Carries a tilting camera head and turns endlessly on the pan axis. Datum: where the pan axis (y, rearward) crosses the tilt axis (x).

- Head: ball of radius 44.5, 61 mm wide, tilting ±140 degrees.
- Trunnions: 14 mm, on x; flanges 2 mm thick from x = ±35, 29 × 17 upright on the left, 21 × 17 lengthwise on the right, each with a 0.4 mm cone at its root. Two M2.5 screws at z = ±11 hold the left one, and an O-ring in the bore seals the right one.
- On the pan axis: seal sleeve, bore 30, y = 80 to 89; bearings 30 × 42 × 7 at y = 89 and 110; gear, y = 117 to 126, bore 30 with a 0.9 mm deep way for a 3 mm key, and a 25.2 mm lip from y = 124; then an M25 × 1 nut.
- Fixed barrel: front face at y = 75.5, with a recess 65 mm wide and 5 deep.
- Slip ring: 12.5 mm body from y = 116, 7 mm stub forward to y = 107, sealed by an O-ring. Air must still pass between barrel and head.
- Right arm: holds a 4 × 20 mm plug, wires and a flat Hall switch, 4 × 3 × 1.5 mm, under a sealed cover that is hollowed 1.15 mm deep over the plug.
- Left arm: has a cover too, and a 2.5 mm stop pin for the tilt at y = -13.5. Each cover lies on x = ±37 with five M2.5 screws.
- 1.5 MPa water, 1.44 kN inward thrust, 1.5 N m. 60 a year.

One piece of 6061 bar, turned and then milled, keeps spindle and arms true to each other, and the 14 mm trunnion bore goes through both arms in one pass. Both mouths of the bore are chamfered at 45° to 14.8 mm, because a sharp one would catch the 0.4 mm cone at the trunnion's root and hold its flange 0.37 mm off the seat.

The arms run from x = 31 to 37, which leaves the head 0.5 mm each side. A 64 mm collar enters the barrel's recess, and the shoulder behind it passes the thrust to the sleeve. The spindle has an O-ring groove under the sleeve, so water can't creep along the bore.

The spindle's 15 mm bore takes the slip ring and steps down to 7.4 mm for its stub. A 5.5 mm hole slants from there to the right arm, where a channel and a 20 mm wide bay hold wires and plug. The bay's floor is 2.5 mm: 6 × (1.5 × 20² / 8) / 2.5² = 72 MPa. A 2.5 mm drilling and a 3 mm cross hole lead air round the slip ring's O-ring.

The model, in FreeCAD:

```python
"""Fork."""

import math
import FreeCAD as App
import Part
from FreeCAD import Vector

SCREW_D, PITCH = 2.5, 0.45
GLAND_W, GLAND_DEPTH = 2, 1.15  # O-ring cord 1.5: groove width, depth
DRILL_POINT = 140
G6 = 0.005
SIDES = (1, -1)
PX = Vector(1, 0, 0)
NX = Vector(-1, 0, 0)
PY = Vector(0, 1, 0)
NY = Vector(0, -1, 0)
PZ = Vector(0, 0, 1)
NZ = Vector(0, 0, -1)
BARREL_R = 44.5
SEAM_Y = 75
SLEEVE_Y, SLEEVE_SEAL_Y = 80, 84  # the pan seal's hardened sleeve and the O-ring under it
SPINDLE_D = 30
CIRCLIP_Y = 117
PAN_GEAR_L = 9
PAN_KEY_Y = 120.3
NUT_THREAD = 25
SPINDLE_END = 131
FORK_R = 43.5
ARM_IN = 31
ARM_OUT = 37
CROTCH_Y = 71
CROTCH_R = 46
CROTCH_FILLET = 6.5
COVER_SCREWS = [(-17.2, 0), (18, 17), (18, -17), (64, 17), (64, -17)]
CHANNEL_W, CHANNEL_X, CHANNEL_END, WIRE_WAY_Y = 8, 33.5, 63.5, 83  # wire way in the right arm
BAY_Y = 15
BAY_END = 57
BAY_W = 20
TRUNNION_D = 14
FLANGE_X = 35
FLANGE_L = 21
FLANGE_W = 17
DRIVE_FLANGE_L, FLANGE_SCREW_Z = 29, 11  # two countersunk screws hold the left trunnion without play
STOP_R = 13.5
STOP_D = 2.5


def turned(at, way, corners):
    """A hole from at along way, turned from its corners (radius, depth)."""
    points = [Vector(r, 0, depth) for r, depth in corners]
    hole = Part.Face(Part.makePolygon(points + points[:1])).revolve(Vector(0, 0, 0), PZ, 360)
    hole.Placement = App.Placement(at, App.Rotation(PZ, way))
    return hole


def plain(at, way, d, depth):
    return Part.makeCylinder(d / 2, depth, at, way)


def tapped(at, way, depth):
    """A blind thread is drilled two pitches deeper than it is tapped."""
    r, drill_r = SCREW_D / 2, (SCREW_D - PITCH) / 2
    end = depth + 2 * PITCH
    tip = end + drill_r / math.tan(math.radians(DRILL_POINT / 2))
    return turned(at, way, [(0, 0), (r, 0), (r, depth), (drill_r, depth), (drill_r, end), (0, tip)])


def slot(a, b, r, depth):
    """A slot with round ends about a and b, extruded along the vector depth."""
    along = (b - a).normalize()
    side = along.cross(depth).normalize() * r
    edges = [
        Part.LineSegment(a + side, b + side),
        Part.Arc(b + side, b + along * r, b - side),
        Part.LineSegment(b - side, a - side),
        Part.Arc(a - side, a - along * r, a + side),
    ]
    return Part.Face(Part.Wire([e.toShape() for e in edges])).extrude(depth)


PAN_KEY = 3
SLIP_BORE_Y = 114
SLIP_STUB_BORE = 7.4
NUT_Y = CIRCLIP_Y + PAN_GEAR_L
KEY_SEAT_Z = 2.2 - SPINDLE_D / 2
SPINDLE_R = SPINDLE_D / 2 - G6
FORK = [
    (FORK_R, 0), (FORK_R, SEAM_Y - 0.8), (FORK_R - 0.8, SEAM_Y), (32, SEAM_Y), (32, SLEEVE_Y), (SPINDLE_R, SLEEVE_Y),
    (SPINDLE_R, SLEEVE_SEAL_Y), (SPINDLE_D / 2 - GLAND_DEPTH, SLEEVE_SEAL_Y),
    (SPINDLE_D / 2 - GLAND_DEPTH, SLEEVE_SEAL_Y + GLAND_W), (SPINDLE_R, SLEEVE_SEAL_Y + GLAND_W),
    (SPINDLE_R, 123.2), (SPINDLE_D / 2 - 0.4, 123.6), (NUT_THREAD / 2 - 1.1, 123.6), (NUT_THREAD / 2 - 1.1, NUT_Y), (NUT_THREAD / 2, NUT_Y),
    (NUT_THREAD / 2, SPINDLE_END - 0.6), (NUT_THREAD / 2 - 0.6, SPINDLE_END),
]
FORK_BORE = [(0, 0), (0, 78), (SLIP_STUB_BORE / 2, 79.35), (SLIP_STUB_BORE / 2, SLIP_BORE_Y - 1.2), (SLIP_STUB_BORE / 2 + 0.6, SLIP_BORE_Y), (7.5, SLIP_BORE_Y), (7.5, SPINDLE_END)]
AIR_D, AIR_Y, AIR_Z = 2.5, 103, 5.9  # air passes round the slip ring's O-ring, between barrel and head
AIR_WAYS = [
    plain(Vector(0, SLIP_BORE_Y, AIR_Z), NY, AIR_D, SLIP_BORE_Y - AIR_Y),
    plain(Vector(0, AIR_Y, SPINDLE_D / 2), NZ, AIR_D + 0.5, SPINDLE_D / 2 - 2),
]
WIRE_OUT = Vector(-ARM_OUT, 62 - WIRE_WAY_Y, 0).normalize()
WIRE_SPOT = Vector(-ARM_OUT, 62, 0) - WIRE_OUT * 6.5  # spot face from which the wire way slants to the axis
WIRE_SPOT_D = 7
WIRE_WAY = plain(WIRE_SPOT, WIRE_OUT * -1, 5.5, 35.5)

FORK_HOLES = []
for s in SIDES:
    for y, z in COVER_SCREWS:
        at, way = Vector(s * ARM_OUT, y, z), Vector(-s, 0, 0)
        FORK_HOLES.append(plain(at, way, SCREW_D, ARM_OUT - ARM_IN) if y < 50 else tapped(at, way, 5.7))
trunnion_r = TRUNNION_D / 2
FORK_HOLES += [
    turned(Vector(-FLANGE_X, 0, 0), PX, [
        (0, 0), (trunnion_r + 0.4, 0), (trunnion_r, 0.4),  # both trunnions in line, with a lead-in for the O-ring
        (trunnion_r, 2 * FLANGE_X - 0.4), (trunnion_r + 0.4, 2 * FLANGE_X), (0, 2 * FLANGE_X),  # the same bore's left mouth, chamfered to clear the cone at the trunnion's root
    ]),
    plain(Vector(ARM_OUT, -STOP_R, 0), NX, STOP_D, ARM_OUT - ARM_IN),  # tilt stop pin
    *[plain(Vector(FLANGE_X, 0, s * FLANGE_SCREW_Z), NX, SCREW_D, FLANGE_X - ARM_IN) for s in SIDES],
    WIRE_WAY,
]

outline = [Vector(r, y, 0) for r, y in FORK + FORK_BORE[::-1]]
fork = Part.Face(Part.makePolygon(outline + outline[:1])).revolve(Vector(0, 0, 0), PY, 360)
fork = fork.fuse(Part.makeSphere(FORK_R, Vector(0, 0, 0), PY, -90, 0, 360))

# the head swings here
crotch = CROTCH_Y - CROTCH_R
fillet_x = ARM_IN - CROTCH_FILLET
fillet_y = math.sqrt((CROTCH_R - CROTCH_FILLET) ** 2 - fillet_x ** 2)
turn = math.atan2(fillet_y, fillet_x)
right = [
    (ARM_IN, -2 * crotch),
    (ARM_IN, crotch + fillet_y),
    (fillet_x + CROTCH_FILLET * math.cos(turn / 2), crotch + fillet_y + CROTCH_FILLET * math.sin(turn / 2)),
    (CROTCH_R * math.cos(turn), crotch + CROTCH_R * math.sin(turn)),
]
r0, r1, r2, r3 = [Vector(x, y, -BARREL_R) for x, y in right]
l0, l1, l2, l3 = [Vector(-x, y, -BARREL_R) for x, y in right]
gap = [
    Part.LineSegment(r0, r1),
    Part.Arc(r1, r2, r3),
    Part.Arc(r3, Vector(0, CROTCH_Y, -BARREL_R), l3),
    Part.Arc(l3, l2, l1),
    Part.LineSegment(l1, l0),
    Part.LineSegment(l0, r0),
]
fork = fork.cut(Part.Face(Part.Wire([e.toShape() for e in gap])).extrude(Vector(0, 0, 2 * BARREL_R)))

# faces for the covers
fork = fork.cut(Part.makeBox(10, 140, 80, Vector(ARM_OUT, -50, -40)))
fork = fork.cut(Part.makeBox(10, 140, 80, Vector(-ARM_OUT - 10, -50, -40)))

# for the trunnions' flanges
drive_z = (DRIVE_FLANGE_L - FLANGE_W) / 2
flange_y = (FLANGE_L - FLANGE_W) / 2
fork = fork.cut(slot(Vector(FLANGE_X, 0, -drive_z), Vector(FLANGE_X, 0, drive_z), FLANGE_W / 2 + 0.1, Vector(3, 0, 0)))
fork = fork.cut(slot(Vector(-FLANGE_X, -flange_y, 0), Vector(-FLANGE_X, flange_y, 0), FLANGE_W / 2 + 0.03, Vector(-3, 0, 0)))

bay = Part.makeBox(4, BAY_END - BAY_Y, BAY_W, Vector(-CHANNEL_X - 4, BAY_Y, -BAY_W / 2))
bay = bay.makeFillet(3.2, [e for e in bay.Edges if e.BoundBox.XLength > 3])
fork = fork.cut(bay)

# wire channel
fork = fork.cut(slot(Vector(-CHANNEL_X, 11 + CHANNEL_W / 2, 0), Vector(-CHANNEL_X, CHANNEL_END, 0), CHANNEL_W / 2, Vector(-4, 0, 0)))
fork = fork.cut(Part.makeBox(3, 24, CHANNEL_W, Vector(-FLANGE_X - 3, 0, -CHANNEL_W / 2)))

# key seat
key_y = 3 - PAN_KEY / 2
fork = fork.cut(slot(Vector(0, PAN_KEY_Y - key_y, KEY_SEAT_Z), Vector(0, PAN_KEY_Y + key_y, KEY_SEAT_Z), PAN_KEY / 2, Vector(0, 0, -3)))

fork = fork.cut(plain(WIRE_SPOT, WIRE_OUT, WIRE_SPOT_D, 10))
for hole in FORK_HOLES + AIR_WAYS:
    fork = fork.cut(hole)

result = fork.removeSplitter()
Part.show(result)
```
